Needed 500 times a year, this panel closes the front of a mains-powered bench instrument, 560 mm wide and from 18.5 to 640 mm above the bench, and lets cooling air in. With x from the middle, heights from the bench and depths forward from the front frame's face, M5 screws come through slotted holes in the frame at (±240; 62, 602); the frame is 549 mm wide, has rims 13.5 mm deep, is open for air round heights 133 and 536.5, and has a 60 mm square window round (-212; 119) for the switch's tabs and wires. A separate grille, 80 mm high and as wide as the front, sits centred at height 133 on a seat 39.5 mm deep, which only its 3 mm end walls and its screw bosses touch, with 2.9 mm screws from behind at (±258; 110.5, 155.5), and beside its air path a mains switch with a 12 mm neck and a 28 mm long body is fixed at (-212; 119); the panel may stand 180 mm forward and is wiped with 70% ethanol.

Air slots, screw bosses and a seat for the grille are wanted in one large cover, with mains behind it. I mould it in flame-retardant PC-ABS; folded sheet could not give the bowed face with its slots and bosses. The wall is 3.5 mm. The bow, of 1,240 mm radius, is stiffer than a flat face.

Nine slots, about 4 mm high at 9 mm pitch, wrap round the corners, with a plain badge field at the left. They leave bars only 5 mm high, so ribs every 80 mm tie them together behind. The ribs are 2 mm thick at the root, well under the wall, to limit sink marks. Behind the slots the side walls lean 3 degrees, so the mould's blades close on the core and no slides are needed.

At its floor the grille's recess is 80.4 mm high at the ends, 0.2 mm clear at each edge of the grille's end walls. Between x = ±274, rounds of 1.75 mm leave 76.9 mm flat, where only the grille's screw bosses stand. Six windows of 62 x 56 mm pass the air. The switch's body ends 8 mm ahead of the frame. Four cored bosses take M5 inserts. Resistance to ethanol is still to be tested.

The model, in build123d:

```python
"""Front panel: x from the middle, z up from the bench, -y forward; y = 0 lies 1.5 mm behind the frame's front face."""

from functools import cache
from math import radians, sqrt, tan
from build123d import *

HALF = 280
HEIGHT = 640
CORNER = 14
SHEET = 1.5
FOOT = 20
BOTTOM = FOOT - SHEET
SEAM = 1
BOW, BOW_R, WALL, DRAFT = 92, 1240, 3.5, 1
SHUT_OFF, COVE, COVE_HALF = 3, WALL / 2, 274  # lean of the side walls behind the louvres; inside rounds, and their reach behind the grille
TOP_BEVEL, LOW_BEVEL = (585, 27), (82, 22)  # height of the crease, set-back
LOUVRES, LOUVRE_PITCH, LOUVRE_GAP, LOUVRE_DEPTH = 9, 9, 4, 16
UPPER_Z = 536.5
LOWER_Z = 133
GRILLE_H = 80
NICHE_Y = -41
BADGE = {5: (-244, -165), 6: (-241, -177)}  # slot, counted from below, the lowest being 0: where it is closed
RIB = 2
RIB_X = range(-240, 241, 80)
PANEL_BOSSES = [(x, z) for x in (-240, 240) for z in (62, 602)]
GRILLE_BOSSES = [(x, LOWER_Z + z) for x in (-258, 258) for z in (-22.5, 22.5)]
BUTTON_X = -212
BUTTON_Z = 119
Y = Vector(0, 1, 0)
CUT = Mode.SUBTRACT
CLEAR = {3: 3.4, 4: 4.5, 5: 5.5, 6: 6.6}


def wall(y):
    """Upright plane at y, with x and z as its axes; it faces the front."""
    return Plane.XZ.offset(-y)


def pins(plane, points, d, depth):
    """Cutters for holes that go down from plane."""
    return [Solid.make_cylinder(d / 2, depth, Plane(plane.from_local_coords(p), z_dir=-plane.z_dir)) for p in points]


def bowed(profile, blend=0):
    """A profile of (depth behind the face, z) swept along the front's bow."""
    with BuildPart(mode=Mode.PRIVATE) as body:
        with BuildSketch(Plane.YZ.rotated((0, 0, -16))) as section:
            Polygon(*[(depth - BOW_R, z) for depth, z in profile], align=None)
            if blend:
                fillet(section.vertices().group_by(Axis.X)[0], blend)
        revolve(axis=Axis.Z, revolution_arc=32)
    return Pos(0, BOW_R - BOW) * body.part


def drafted(y, x, z, w, h, depth, taper=DRAFT, r=0):
    """A drafted pad about (x, z) that grows from y toward the front."""
    with BuildPart(mode=Mode.PRIVATE) as pad:
        with BuildSketch(wall(y)):
            with Locations((x, z)):
                RectangleRounded(w, h, r) if r else Rectangle(w, h)
        extrude(amount=depth, taper=taper)
    return pad.part


def peg(y, x, z, d, depth, taper):
    """A drafted round pad about (x, z) that grows from y toward the front."""
    return Solid.make_cone(d / 2, d / 2 - depth * tan(radians(taper)), depth, Plane((x, y, z), z_dir=-Y))


def face_y(x):
    return BOW_R - BOW - sqrt(BOW_R**2 - x**2)


@cache
def front_body(inset, lean=DRAFT):
    """The front's outer form, or what lies inset behind it; its sides lean about the niche's floor."""
    (high, high_back), (low, low_back) = TOP_BEVEL, LOW_BEVEL
    half = HALF - inset - NICHE_Y * tan(radians(lean - DRAFT))
    with BuildPart(mode=Mode.PRIVATE) as body:
        add(drafted(-SEAM / 2, 0, (HEIGHT + BOTTOM) / 2, 2 * half, HEIGHT - BOTTOM - 2 * inset, BOW + 5, lean, CORNER - inset))
        add(bowed([(inset + 2 * low_back, 2 * BOTTOM - low), (inset, low), (inset, high), (inset + 2 * high_back, 2 * HEIGHT - high),
                   (2 * BOW, 2 * HEIGHT - high), (2 * BOW, 2 * BOTTOM - low)], 9 - inset), mode=Mode.INTERSECT)
        face = [f for f in body.faces() if f.normal_at().Y < -0.5]
        fillet([e for e in body.edges() if sum(e in f.edges() for f in face) == 1], max(5 - inset, 2))
    return body.part


def louvre_slots(middle, closed):
    """Cutters for a row of slots; closed gives the span in x that a slot leaves standing."""
    slots = []
    for k in range(LOUVRES):
        z = middle + (k - (LOUVRES - 1) / 2) * LOUVRE_PITCH
        root, mouth = LOUVRE_GAP / 2 - 0.2, LOUVRE_GAP / 2 + 0.15
        slot = bowed([(-1, z - mouth), (-1, z + mouth), (LOUVRE_DEPTH, z + root), (LOUVRE_DEPTH, z - root)])
        if k in closed:
            left, right = closed[k]
            slot -= drafted(NICHE_Y, (left + right) / 2, z, right - left + 1, LOUVRE_PITCH, BOW)
        slots += slot.solids()
    return slots


def niche(grow, r=0):
    """The grille's recess across the front."""
    with BuildPart(mode=Mode.PRIVATE) as recess:
        add(drafted(NICHE_Y + grow, 0, LOWER_Z, 2 * HALF + 20, GRILLE_H + 0.4 + 2 * grow, BOW, -DRAFT))
        if r:
            fillet(recess.edges().filter_by(Axis.X).group_by(Axis.Y)[-1], r)
    return recess.part


@cache
def panel_room():
    with BuildPart(mode=Mode.PRIVATE) as room:
        add(front_body(WALL))
        add(niche(WALL, COVE + WALL), mode=CUT)
        fillet(room.edges(Select.NEW), COVE)
        add(drafted(NICHE_Y, 0, UPPER_Z, 2 * HALF, LOUVRES * LOUVRE_PITCH, BOW, -DRAFT) - front_body(WALL, SHUT_OFF), mode=CUT)
    return room.part


with BuildPart() as panel:
    add(front_body(0))
    add([niche(0), panel_room()], mode=CUT)
    add(drafted(NICHE_Y, 0, LOWER_Z, 2 * COVE_HALF, GRILLE_H + WALL, WALL) - niche(0, COVE))
    add(louvre_slots(UPPER_Z, BADGE), mode=CUT)
    low, high = LOWER_Z + GRILLE_H, TOP_BEVEL[0] - 3
    add([drafted(face_y(x) + 12, x, (low + high) / 2, RIB - 0.3, high - low, 10, -DRAFT) for x in RIB_X])
    add([peg(-SHEET, x, z, 11, BOW, -0.5) & front_body(WALL / 2) for x, z in PANEL_BOSSES])  # cored bosses for M5 inserts
    add([peg(-SHEET - 9, x, z, 6, 44, 0.5) for x, z in PANEL_BOSSES] + pins(wall(-SHEET - 9), PANEL_BOSSES, 6, 9), mode=CUT)
    behind = NICHE_Y + WALL  # air windows and fixing holes in the niche's floor
    add([drafted(behind, x, LOWER_Z, 62, 56, WALL, 0, 6) for x in range(-140, 211, 70)], mode=CUT)
    add(pins(wall(NICHE_Y), GRILLE_BOSSES, CLEAR[3], WALL) + pins(wall(NICHE_Y), [(BUTTON_X, BUTTON_Z)], 12.4, WALL), mode=CUT)

result = panel.part
```
